- Insulates a copper stud, which carries 630 A of welding current, from the steel plate that it passes through.
- One bush enters from each side of the plate, so a machine takes two: 120 a year.
- Plate: 15.9 mm thick, with a 30 mm hole.
- Stud: 20 mm across, on the hole's axis. Outside the plate, its hexagon collar, 38.1 mm across flats, presses on one bush. Inside, a 37 mm washer and an M20 nut press on the other.
- Measured from the collar's face, the 3 mm washer must sit between 21 mm, as the nut's thread begins at 24 mm, and 33 mm, so that four cable lugs and the last nut still fit.
- Place: a workshop with grinding dust; the stud gets warm.

Two equal flanged bushes, facing each other, centre the stud and keep its collar and washer off the plate. One shape does for both sides.

Each neck is 29.7 mm across, for the 30 mm hole, and 7 mm long. Together they fill 14 of the plate's 15.9 mm. If they met first, the flanges wouldn't seat and the stud would be loose. At the 1.9 mm gap between them, the stud still has 5 mm of air to the hole's wall.

The flanges are 6 mm thick, which puts the washer 15.9 + 12 = 27.9 mm from the collar, inside the 21 to 33 mm allowed. At 50 mm across they pass the collar's corners by 3 mm, so dust has at least 3 + 6 = 9 mm of surface to cross.

The 20.5 mm bore slips over the stud. Phenolic laminate insulates and stands clamping beside warm copper. It is turned from rod, as 120 a year don't pay for a mould.

The model, in OpenSCAD:

```openscad
// Stud bush.

$fn = 96;

EDGE = 0.5;
BUSH_D = 50;
BUSH_NECK = 30;
BUSH_T = 6;
BUSH_L = 7;
BUSH_BORE = 20.5;
BUSH_PLAY = 0.3;

bore = BUSH_BORE / 2;
neck = (BUSH_NECK - BUSH_PLAY) / 2;

// The half section of the turned piece.
module outline() {
    polygon([
        [bore, -BUSH_L],
        [neck - EDGE, -BUSH_L],
        [neck, EDGE - BUSH_L],
        [neck, 0],
        [BUSH_D / 2, 0],
        [BUSH_D / 2, BUSH_T - EDGE],
        [BUSH_D / 2 - EDGE, BUSH_T],
        [bore, BUSH_T]
    ]);
}

rotate_extrude() outline();
```
